Two posts on the base plate of a pipe vise let the fitter lever 1/2 inch pipe (21.3 mm) to a bend. Design the post; we use 6,000 a year.

It stands on a milled face in grey iron, 41 mm across, which is the datum. Below that face is a bore of 24 mm, 12 mm deep, and then a 17 mm hole. An M16 or 5/8 inch bench bolt with a washer passes down through post and plate and clamps both. With the bolt out, the post must stay in the plate.

The pipe lies across the post, clear of the plate, and must not ride up or down. It pushes sideways with about 2.3 kN. The pedestal's flat side lies 50 mm from the line through both posts' axes, and the pipe has to pass between. The post gets wet and oily.

A round part with a bore is a bar-lathe job, so I choose free-cutting steel 11SMnPb30, zinc plated against the wet.

The body is 39 mm across and 30 mm high. A groove of 16 mm radius takes it down to 32 mm at mid height, so the pipe centres itself 15 mm above the milled face. From waist to pedestal there are 50 - 16 = 34 mm, enough for 21.3 mm pipe.

At that height 2.3 kN tips the post with 35 N m. The clamped bolt resists it over the wide foot, and the bore only locates. The spigot is 10 mm long, so it cannot bottom in the 12 mm seat. It is 24.02 mm before plating: a light press that keeps the post in place without overloading the iron. A lead at its end starts it straight. The bore is 17 mm, which passes either bolt.

CAD program (FreeCAD, mm):

```python
"""Bending spool."""

import FreeCAD as App
import Part
from FreeCAD import Vector

SPOOL_D = 39
SPOOL_H = 30
SPOOL_WAIST, SPOOL_GROOVE_R = 32, 16
SPIGOT_D = 24
SPIGOT_L = 10
SPIGOT_PRESS = 0.02
BOLT_HOLE = 17

bore, spigot, rim = BOLT_HOLE / 2, (SPIGOT_D + SPIGOT_PRESS) / 2, SPOOL_D / 2

groove = Part.makeTorus(
    SPOOL_WAIST / 2 + SPOOL_GROOVE_R, SPOOL_GROOVE_R, Vector(0, 0, SPOOL_H / 2)
)

profile = Part.makePolygon([
    Vector(bore, 0, -SPIGOT_L),
    Vector(spigot - 0.5, 0, -SPIGOT_L),
    Vector(spigot, 0, 1.5 - SPIGOT_L),
    Vector(spigot, 0, 0),
    Vector(rim, 0, 0),
    Vector(rim, 0, SPOOL_H - 1),
    Vector(rim - 1, 0, SPOOL_H),
    Vector(bore, 0, SPOOL_H),
    Vector(bore, 0, -SPIGOT_L),
])
spool = Part.Face(profile).revolve(Vector(0, 0, 0), Vector(0, 0, 1), 360).cut(groove)

result = spool
Part.show(result)
```
